A gear case on a robot's wrist is closed by a flat steel cover 4.8 mm thick, and this part keeps the grease in and dust and splashes out (IP54). The case's rim is an oblong round two centres 106 mm apart: its outer radius is 69 mm and its inner radius 58. Measured from the first centre along the line of centres, six M5 screws stand at (-63.5, 0), (169.5, 0), (10, ±63) and (96, ±63) mm. There is no pressure beyond what a warm case builds up, and the cover comes off when the gears are inspected. The yearly need is 800.

Grease rules out natural rubber, so this is NBR. The rim is only 11 mm wide and the screws pass through it, so an O-ring groove would have no room beside them. A flat gasket uses the whole width.

I make it 1 mm thick, to be squeezed by a fifth to 0.8. That takes up the unevenness of a cut cover without bowing it between screws that stand up to 97 mm apart.

Its outline and window follow the rim. The holes are 5.5 mm, so the screws drop through without dragging the rubber, and at least 2.2 mm of sealing width is left beside each. A steel-rule die cuts outline, window and holes in one stroke from sheet. That keeps them in register, and the tool is cheap enough for this number.

CAD program (FreeCAD, mm):

```python
"""Case gasket."""

import math
import FreeCAD as App
import Part
from FreeCAD import Vector

CLEARANCE = {3: 3.4, 4: 4.5, 5: 5.5, 6: 6.6, 8: 9, 10: 11, 12: 13.5, 16: 17.5, 20: 24, 24: 25}
GASKET = 0.8
SQUEEZE = 0.2
TILT = {"shaft_x": 106}
GEAR_CASE = {"r": 69, "pocket_r": 58, "screws": [(-63.5, 0), (169.5, 0), (10, 63), (10, -63), (96, 63), (96, -63)]}


def outline(points):
    """A rectangle with round corners: (u, v, radius)."""
    arcs = []
    for i, (u, v, r) in enumerate(points):
        corner = Vector(u, v, 0)
        back = (Vector(*points[i - 1][:2], 0) - corner).normalize()
        ahead = (Vector(*points[(i + 1) % len(points)][:2], 0) - corner).normalize()
        middle = corner + (back + ahead) * (r * (1 - math.sqrt(0.5)))
        arcs.append((corner + back * r, middle, corner + ahead * r))
    edges = []
    for i, arc in enumerate(arcs):
        edges.append(Part.Arc(*arc).toShape())
        edges.append(Part.LineSegment(arc[2], arcs[(i + 1) % len(arcs)][0]).toShape())
    return Part.Face(Part.Wire(edges))


def corners(wide, high, radius=0, at=(0, 0)):
    return [(at[0] + u * wide / 2, at[1] + v * high / 2, radius) for u, v in ((-1, -1), (1, -1), (1, 1), (-1, 1))]


def pierce(sheet, thick, d, points):
    """Round holes through a sheet."""
    return sheet.cut([Part.makeCylinder(d / 2, thick, Vector(x, y, 0)) for x, y in points])


thick = round(GASKET / (1 - SQUEEZE), 1)
rim, window = (corners(TILT["shaft_x"] + 2 * r, 2 * r, r - 0.5, (TILT["shaft_x"] / 2, 0))
               for r in (GEAR_CASE["r"], GEAR_CASE["pocket_r"]))

sheet = outline(rim).extrude(Vector(0, 0, thick))
sheet = sheet.cut(outline(window).extrude(Vector(0, 0, thick)))
sheet = pierce(sheet, thick, CLEARANCE[5], GEAR_CASE["screws"])

result = sheet
Part.show(result)
```
